- Closes the underside of a quadcopter's motor mount and holds the lower edge of the arm.
- All places are from the rotor axis, +x outward along the arm.
- The arm's two tabs come from above, 7.02 × 3 mm and 1.93 mm high: (−18.5, −7.19) at 15.75° and (−18.5, 7.19) at −15.75°. At full thrust each loads its slot lengthwise with 14 N.
- M3 standoffs above, at (14.14, ±14.14) and (−20, 0), are screwed from below.
- The motor's four M3 screws are above this piece, with their heads down. They sit at 8 to 9.5 mm radius, at 27.5° from +x and every 90° on. A mechanic must reach all of them with a straight 2 mm hex key while the mount is together.
- Arms come in left and right hands; one piece must do for both.
- Every gram at the arm's end counts, and so does the price of a spare.
- Needed: 4,000 a year.

Key access shapes this piece. A large window in the middle saves mass and opens most of the view to the motor screws, but its edge would still block a straight key at up to three of the four. Slots 2.8 mm wide, in line with the screws' full range from 8 to 9.5 mm radius, therefore notch the edge in three places. The fourth lies within the window. A 2 mm hex key is 2.31 mm over its corners, so it passes with 0.24 mm a side.

The rest is a ring that ties two tab slots to three 3.2 mm screw holes. The slots are 7 × 3.1 mm with round corner reliefs; their length presses lightly on the tabs, so the 14 N meets no play.

It is drilled and routed from 2 mm phenolic laminate, which is light, cheap and level with the tabs. The notches make it handed. With plain faces it can be turned over for the other hand, but the fitter must check that the notches line up with the screws.

The model, in FreeCAD:

```python
"""Lower mount plate."""

import math
import FreeCAD as App
import Part
from FreeCAD import Vector

PLATE_T = 2
STRUT_T = 3
TAB_PLAY = 0.1  # a slot is this much wider than the strut's sheet
SLOT_W = STRUT_T + TAB_PLAY
CORNER_R = 0.8  # smallest inside corner of a routed piece
M3_CLEAR = 3.2
STRUT_SPREAD = 31.5  # between the two struts of an arm
STRUT_APEX = 7  # their centre lines cross this far beyond the rotor axis
TIP_TO_APEX = 26.5
TIP_TAB = 7
MOUNT_HALF = [(12, 0, 22), (22.3, 21.8, 4), (-5.5, 10.5, 45), (-24.3, 14, 2.5), (-28.2, 0, 25)]
MOUNT_SCREW_R, MOUNT_SCREW_ANGLES = 20, (45, 180, -45)
MOTOR_CIRCLES = (16, 19)  # M3 bolt circles of 22xx to 28xx motors
MOTOR_CLOCK = 27.5  # turns the motor's leads toward the body
DRIVER_WINDOW_HALF = [(8.3, 0, 28), (10, 9.5, 2.5), (-2, 6.2, 40), (-10.7, 6.3, 2)]  # in the lower plate
KEY_CLEAR = 2.8  # notches in that window pass a straight 2 mm hex key to every motor screw, since the shop has no ball-end key

Z_AXIS = Vector(0, 0, 1)


def folded(half):
    """The whole list of corners from its +y half."""
    return [*half, *((x, -y, radius) for x, y, radius in reversed(half) if y)]


def prism(arcs):
    """A plate whose outline is arcs (start, middle, end) joined by straight lines."""
    edges = []
    for i, (start, middle, end) in enumerate(arcs):
        edges.append(Part.Arc(start, middle, end).toShape())
        edges.append(Part.LineSegment(end, arcs[(i + 1) % len(arcs)][0]).toShape())
    return Part.Face(Part.Wire(edges)).extrude(Vector(0, 0, PLATE_T))


def rounded(corners):
    """A polygon from corners (x, y, radius)."""
    points = [Vector(x, y, 0) for x, y, radius in corners]
    arcs = []
    for i, (x, y, radius) in enumerate(corners):
        corner = points[i]
        back = (points[i - 1] - corner).normalize()
        ahead = (points[(i + 1) % len(points)] - corner).normalize()
        half_angle = back.getAngle(ahead) / 2
        reach = radius / math.tan(half_angle)
        inward = (back + ahead).normalize()
        middle = corner + inward * (radius / math.sin(half_angle) - radius)
        arcs.append((corner + back * reach, middle, corner + ahead * reach))
    return prism(arcs)


def tab_slot(tab):
    """The slot for a strut's tab, with a round relief in each corner."""
    x, y, r = tab / 2, SLOT_W / 2, CORNER_R
    return prism([
        (Vector(x, y, 0), Vector(x - r, y + r, 0), Vector(x - 2 * r, y, 0)),
        (Vector(-x + 2 * r, y, 0), Vector(-x + r, y + r, 0), Vector(-x, y, 0)),
        (Vector(-x, -y, 0), Vector(-x + r, -y - r, 0), Vector(-x + 2 * r, -y, 0)),
        (Vector(x - 2 * r, -y, 0), Vector(x - r, -y - r, 0), Vector(x, -y, 0)),
    ])


TIPS = [
    App.Placement(Vector(STRUT_APEX, 0, 0), App.Rotation(Z_AXIS, hand * STRUT_SPREAD / 2))
    * App.Placement(Vector(-TIP_TO_APEX, 0, 0), App.Rotation())
    for hand in (1, -1)
]
MOUNT_POSTS = [(MOUNT_SCREW_R * math.cos(math.radians(a)), MOUNT_SCREW_R * math.sin(math.radians(a))) for a in MOUNT_SCREW_ANGLES]


def mount_plate():
    """What both plates of a motor mount have: the outline, the struts' slots and the screw holes."""
    outline, slot = rounded(folded(MOUNT_HALF)), tab_slot(TIP_TAB)
    slots = [slot.transformed(tip.toMatrix()) for tip in TIPS]
    holes = [Part.makeCylinder(M3_CLEAR / 2, PLATE_T, Vector(x, y, 0)) for x, y in MOUNT_POSTS]
    return outline.cut(slots + holes)


def motor_slots(width):
    """Four radial slots, from the small bolt circle to the large."""
    small, large = MOTOR_CIRCLES
    inner, outer, r = small / 2, large / 2, width / 2
    slot = prism([
        (Vector(outer, -r, 0), Vector(outer + r, 0, 0), Vector(outer, r, 0)),
        (Vector(inner, r, 0), Vector(inner - r, 0, 0), Vector(inner, -r, 0)),
    ])
    return [slot.rotated(Vector(0, 0, 0), Z_AXIS, MOTOR_CLOCK + 90 * i) for i in range(4)]


blank, window, key_slots = mount_plate(), rounded(folded(DRIVER_WINDOW_HALF)), motor_slots(KEY_CLEAR)
plate = blank.cut([window] + key_slots).removeSplitter()

result = plate.translated(Vector(0, 0, -PLATE_T / 2))
Part.show(result)
```
